Each end of a folding joint in a drone's arm is a thin aluminium socket, 43 mm outside, over a 40 by 36 mm carbon tube. The part wanted here squeezes the socket onto the tube and keys the two together, so the arm can't twist or pull off. The socket has a 2 mm slit running 28 mm in from its end. Opposite the slit a 4.1 mm hole goes through socket and tube, 13 mm from the end on one side of the joint and 16 mm on the other. The motor's wires run inside the tube.

At least 34 mm of the socket's length is free for it. It must come off for service with hand tools, and lives in rain and spray. Twelve go into every aircraft, 3,600 a year.

A hose clip would squeeze the socket but couldn't hold a key, so I make a split ring that does both. It is milled from 6061 flat bar in one profile, 16 mm wide, with a 43 mm bore and a 2.5 mm wall.

A lug over the slit takes one M4 screw 29 mm from the axis, clear through the upper half and threaded for 7 mm in the lower. With 2 kN in the screw, the 2.5 by 16 mm wall, whose middle lies 22.75 mm from the axis, pulls with up to 2 x 29 / 22.75 = 2.55 kN, or 64 MPa in plain tension. Beside the lug it also bends. Alone it couldn't bear that: 2 kN on a lever of 6.25 mm would put 750 MPa on it, and 6061-T6 yields at about 276. The socket under the lug must take most of the lever, so before the batch is milled I tighten one ring to 2 kN on a socket with its tube in, and check that it springs back. The ring's own slit is 2 mm, in line with the socket's, so both close together.

Opposite the lug the ring thickens to a flat 26 mm from the axis. That gives 4.5 mm of M4 thread for a radial screw. An 8 mm screw seated on the flat ends 18 mm from the axis, flush with the tube's bore, so it fills the key hole without reaching the wires inside.

The part in CadQuery (millimetres):

```python
"""Pinch collar."""

import cadquery as cq

KEY_SEAT = 26
FITTING_D = 43
SLIT = 2
COLLAR_D = 48
COLLAR_W = 16
COLLAR_LUG, COLLAR_LUG_H, COLLAR_SCREW_Y, COLLAR_PAD = 34, 16, 29, 10

side = cq.Workplane("YZ", origin=(-COLLAR_W / 2, 0, 0))

# ring and lug
lug = side.center(COLLAR_LUG / 2, 0).rect(COLLAR_LUG, COLLAR_LUG_H).extrude(COLLAR_W)
collar = side.circle(COLLAR_D / 2).extrude(COLLAR_W).union(lug)
collar = collar.edges("|X").filter(lambda e: e.Center().y > 0).fillet(3)

# key pad
pad = (
    side.polyline([
        (0, 0),
        (-COLLAR_D / 2 + 4, COLLAR_PAD),
        (-KEY_SEAT, COLLAR_PAD / 2),
        (-KEY_SEAT, -COLLAR_PAD / 2),
        (-COLLAR_D / 2 + 4, -COLLAR_PAD),
    ])
    .close()
    .extrude(COLLAR_W)
)
collar = collar.union(pad)

# bore and slit
bore = side.circle(FITTING_D / 2).extrude(COLLAR_W)
slit = side.center((COLLAR_LUG + 1) / 2, 0).rect(COLLAR_LUG + 1, SLIT).extrude(COLLAR_W)
collar = collar.cut(bore).cut(slit)

# pinch screw: clearance above the slit, tapping size below
screw = cq.Workplane("XY", origin=(0, COLLAR_SCREW_Y, 0))
collar = collar.cut(screw.circle(4.5 / 2).extrude(COLLAR_LUG_H / 2))
collar = collar.cut(screw.circle(4 / 2).extrude(-COLLAR_LUG_H / 2))

# key hole through the pad
collar = collar.cut(cq.Workplane("XZ").circle(4 / 2).extrude(KEY_SEAT))

result = collar
```
